- Stiffens an angle bracket that carries a tool basket on a robot's side; two share the load. 80 a year.
- Datum: the inside corner of the bracket, where the underside of its shelf would meet the outer face of its upright leg.
- The shelf reaches 147 outward from there and the leg 68 down. Both are 3.04 thick, with an inside bend radius of 4.
- The part is welded into that corner, square to both.
- Load: basket and tools, 35 kg in a 3 g landing, so 0.5 kN on each part, 93 out from the leg.
- M8 screw heads in the leg stand 37 to one side.
- Outdoors, wet, painted together with the bracket.

A flat triangle does the whole job, so this is a laser-cut piece of the bracket's own 3.04 mm S235 sheet. It welds without a change of thickness.

It runs 139 mm along the shelf and 62 mm down the leg, which stops it 8 and 6 mm short of the bracket's edges and leaves room to end the welds. At the leg the moment is 0.5 kN × 93 mm = 47 N m. The cut inner corner leaves a section 56 mm deep and 3.04 mm thick there, which has 1,590 mm³, so the stress is 30 MPa.

The inner corner is cut off by 6 mm, because a square corner would ride on the bracket's 4 mm bend radius and hold both edges off their seats. The two far corners are blunt, 6 and 8 mm wide. Sharp points there would burn away under the torch.

The part in CadQuery (millimetres):

```python
"""Gusset. The bracket's inside corner lies at y = -453.04, z = 578.06; -y runs outward along the shelf, z up, and the thickness from x = 0 to 3.04."""

import cadquery as cq

T_COVER = 1.9
T_DECK = 3.04
HULL_Y = 450
BASKET_Z = 583
BRACKET_Y = -600
BRACKET_BOTTOM = 510

BRACKET_TOP = BASKET_Z - T_COVER

y, z = -HULL_Y - T_DECK, BRACKET_TOP - T_DECK

result = (
    cq.Workplane("YZ")
    .polyline([
        (y, z - 6),
        (y - 6, z),
        (BRACKET_Y + 8, z),
        (BRACKET_Y + 8, z - 6),
        (y - 8, BRACKET_BOTTOM + 6),
        (y, BRACKET_BOTTOM + 6),
    ])
    .close()
    .extrude(T_DECK)
)
```
